1,500 a year of a housing for the inlet valve of a screw compressor. It stands on the compressor's intake, and air passes down through it at 630 l/min.

Heights run up from the intake's flat pad.

- Pad: a 38 opening, with M6 threads at ±27 by ±27 around it. The joint is sealed by an O-ring 46 x 2.
- Valve seat, screwed in from above: thread M52x1.5, 10 long, its shoulder at 50, with an O-ring 49 x 2 under the shoulder.
- Poppet: a 38 disc whose underside is at 34 when shut. It must drop 8 and stop. Its stem is 7.9 thick and hangs 26 below the disc.
- Spring under the disc: 15 inside, 17 outside, 28 long when shut.
- After each stop, oily air flows back from the oil vessel and shuts the valve. The vessel's safety valve lifts at 14 bar.

The poppet shuts tightly only if its guide is square to the seat and on its axis. Guide and seat thread are therefore in one body, and both are cut in one chucking.

A380 is die-cast. At 1,500 a year the die saves milling a deep cup with a post in it, and it also forms the air and screw holes.

- **Guide.** The post rises to 26. The disc starts at 34, so the post's top is the stop after 8.
- **Air holes.** Six holes of 11 give 570 mm². The pad covers their outer edges and leaves 515 mm², so 630 l/min passes at 20 m/s. They start 9 from the axis, so the 17 mm spring stands on solid floor at 6.
- **Outer wall.** It is thinnest round the upper O-ring, 3 mm at a 53 bore. At 14 bar that is 1.4 × 53 / (2 × 3) = 12 MPa.
- **Foot.** It is 68 square and milled flat. A groove 1.6 deep squeezes the 2 mm O-ring by 20%.

CAD program (build123d, mm):

```python
"""Inlet valve body."""

from math import cos, radians, sin, tan
from build123d import *

RIGHT = Vector(1, 0, 0)
UP = Vector(0, 0, 1)
PLAN = Plane.XY
FRONT = Plane.XZ
CUT = Mode.SUBTRACT


def polar(r, angle, x=0):
    return x + r * cos(radians(angle)), r * sin(radians(angle))


CLEAR = {4: 4.5, 5: 5.5, 6: 6.6, 8: 9, 10: 11, 12: 13.5}  # ISO 273
DRAFT = 1.5
VALVE_W, VALVE_FOOT, VALVE_H, VALVE_FLOOR, VALVE_SEAT, VALVE_THREAD, POPPET_LIFT, POPPET_T = 68, 6, 50, 6, 40, 52, 8, 6
RELIEF_L = 2.5
RING_ROOM = 1
VALVE_D, VALVE_ROOM, VALVE_GROOVE, DIE_STOCK = 59, VALVE_THREAD - 1.5, (45.4, 50.6), 0.8
GUIDE_D, GUIDE_H, STEM_D = 12, VALVE_SEAT - POPPET_T - POPPET_LIFT, 8
VALVE_HOLES = [(x, y) for x in (-27, 27) for y in (-27, 27)]


def level(plane, at):
    """PLAN or FRONT, moved to that z or y."""
    return plane.offset(at * sum(plane.z_dir))


def pad(sketch, plane, start, end, mode=Mode.ADD):
    extrude(sketch, amount=end - start, dir=plane.z_dir * sum(plane.z_dir), mode=mode)


def prism(outline, plane, start, end, r=0, mode=Mode.ADD):
    """An outline with corners of radius r, from start to end across its plane."""
    with BuildSketch(level(plane, start)) as section:
        Polygon(*outline, align=None)
        if r:
            fillet(section.vertices(), r)
    pad(section.sketch, plane, start, end, mode)


def block(x, y, z, r=0, mode=Mode.ADD):
    """A block over three spans; a single number is a width about zero. r rounds the edges along z."""
    (x0, x1), (y0, y1), (z0, z1) = (span if isinstance(span, tuple) else (-span / 2, span / 2) for span in (x, y, z))
    prism([(x0, y0), (x1, y0), (x1, y1), (x0, y1)], PLAN, z0, z1, r, mode)


def turned(profile, places=(Location(),), mode=Mode.ADD):
    """A closed profile of (diameter, z) or (diameter, z, corner radius), revolved about the z of each place."""
    with BuildSketch(FRONT) as section:
        Polygon(*((d / 2, z) for d, z, *_ in profile), align=None)
        for d, z, r in (corner for corner in profile if len(corner) == 3):
            fillet(section.vertices().sort_by_distance((d / 2, z))[0], r)
    solid = revolve(section.sketch, Axis.Z, mode=Mode.PRIVATE)
    add([place * solid for place in places], mode=mode)


def stepped(start, *steps, places=(Location(),), mode=Mode.ADD):
    """A round bar or bore from z = start, through steps of (diameter, z where it ends)."""
    starts = [start, *(z for _, z in steps)]
    turned([(0, start), *(p for (d, z1), z0 in zip(steps, starts) for p in ((d, z0), (d, z1))), (0, starts[-1])], places, mode)


def slant(height, taper=DRAFT):
    return height * tan(radians(taper))


def drafted(width, length, r, z0, z1, taper, mode=Mode.ADD):
    """A rounded block that has its size at z0 and narrows toward z1."""
    with BuildSketch(Plane(UP * z0, RIGHT, UP * (z1 - z0))) as section:
        RectangleRounded(width, length, r)
    extrude(section.sketch, amount=abs(z1 - z0), taper=taper, mode=mode)


def make_ring(inside, outside, length):
    """A plain ring that stands on z = 0; here it shapes the groove in the foot."""
    with BuildPart() as ring:
        with BuildSketch():
            Circle(outside / 2)
            Circle(inside / 2, mode=CUT)
        extrude(amount=length)
    return ring.part


def valve_casting():
    """The inlet valve's body as it leaves the die, which is parted at its foot."""
    top, mouth = VALVE_H + DIE_STOCK, VALVE_ROOM - 2 * DIE_STOCK
    with BuildPart(mode=Mode.PRIVATE) as casting:
        drafted(VALVE_W, VALVE_W, 7, -DIE_STOCK, VALVE_FOOT, DRAFT)
        turned([(0, 0), (VALVE_W - 3, 0), (VALVE_W - 3, VALVE_FOOT), (VALVE_D + 2 * slant(top - VALVE_FOOT, 1), VALVE_FOOT, 1.5), (VALVE_D, top, 1.5), (0, top)])
        turned([(0, GUIDE_H + DIE_STOCK), (GUIDE_D, GUIDE_H + DIE_STOCK), (GUIDE_D + 2 * slant(GUIDE_H - VALVE_FLOOR), VALVE_FLOOR, 0.8),
                (mouth - 2 * slant(top - VALVE_FLOOR), VALVE_FLOOR, 2), (mouth, top), (0, top)], mode=CUT)
        for d, places in ((11, [polar(15, a) for a in range(0, 360, 60)]), (CLEAR[6], VALVE_HOLES)):
            turned([(0, -DIE_STOCK), (d, -DIE_STOCK), (d + 2 * slant(VALVE_FOOT + DIE_STOCK, 3), VALVE_FOOT), (0, VALVE_FOOT)], [Pos(x, y) for x, y in places], CUT)
        turned([(0, -DIE_STOCK), (STEM_D - 2.5, -DIE_STOCK), (STEM_D - 1.2, GUIDE_H + DIE_STOCK), (0, GUIDE_H + DIE_STOCK)], mode=CUT)
    return casting.part


mouth, relief = VALVE_H - RELIEF_L, VALVE_SEAT - 1
with BuildPart() as body:
    add(valve_casting())
    block(100, 100, (0, VALVE_H), mode=Mode.INTERSECT)
    stepped(0, (STEM_D, GUIDE_H), (GUIDE_D + 4, relief - 3), (VALVE_THREAD + 0.4, relief), (VALVE_THREAD, mouth), (VALVE_THREAD + RING_ROOM, VALVE_H), mode=CUT)
    add(make_ring(*VALVE_GROOVE, 1.6), mode=CUT)  # groove for an O-ring 46 x 2

result = body.part
```
